- Half of a telescoping cover that keeps the water still round a heated coil, so that the coil reaches 75 °C in cold water.
- The coil is 0.85 mm in diameter. This half is fixed to one end fitting, on a spigot of 0.9 mm diameter and 0.4 mm length that rises from a 1.6 mm collar.
- From that collar's face: a like collar on the far end fitting comes as near as 13.4 mm when the coil is short.
- The mating half has a 1.8 mm bore. Its open end lies 9.5 mm from the same face in the normal long position, and 11.0 mm if the robot is pressed flat.
- The cover must not resist the coil, which returns with very little force.
- No air may stay on the coil's turns; the cover is filled with a syringe before each dive.
- Ten are made each year.

The length has to lie between 11.0 mm, where the halves would part, and 13.4 mm, where the sleeve would hit the far collar. I take 12.8 mm. That leaves 1.8 mm of overlap in the flat position, over 3 mm in normal use, and 0.6 mm at the short end.

The bore is 1.2 mm, which clears the coil by 0.17 mm all round and leaves 0.15 mm for the bond on the spigot. With a 0.2 mm wall the outside is 1.6 mm, so it slides in the mating half with 0.1 mm a side and adds little drag.

Silicone tube stands the heat and is cut to length. A 0.5 mm flood hole is cored through both walls, 0.65 mm from the fixed end. It starts right where the spigot stops, so no pocket of air stays at the blind end when the cover is flushed.

The part in CadQuery (millimetres):

```python
"""Inner sleeve."""

import cadquery as cq

COLLAR_END = 2.7
SEAL_END = 3.1
INNER_BORE = 1.2
SLEEVE_WALL = 0.2
INNER_SLEEVE_L = 12.8
FLOOD_D = 0.5  # through both walls of a sleeve, right at its blind end
INNER_FLOOD = SEAL_END - COLLAR_END + FLOOD_D / 2


def tube(outer, bore, length):
    return cq.Workplane("XY").circle(outer / 2).circle(bore / 2).extrude(length)


bore = INNER_BORE
length = INNER_SLEEVE_L
flood = INNER_FLOOD

blank = tube(bore + 2 * SLEEVE_WALL, bore, length)
flood_holes = (
    cq.Workplane("XZ")
    .center(0, flood)
    .circle(FLOOD_D / 2)
    .extrude(bore, both=True)
)

result = blank.cut(flood_holes)
```
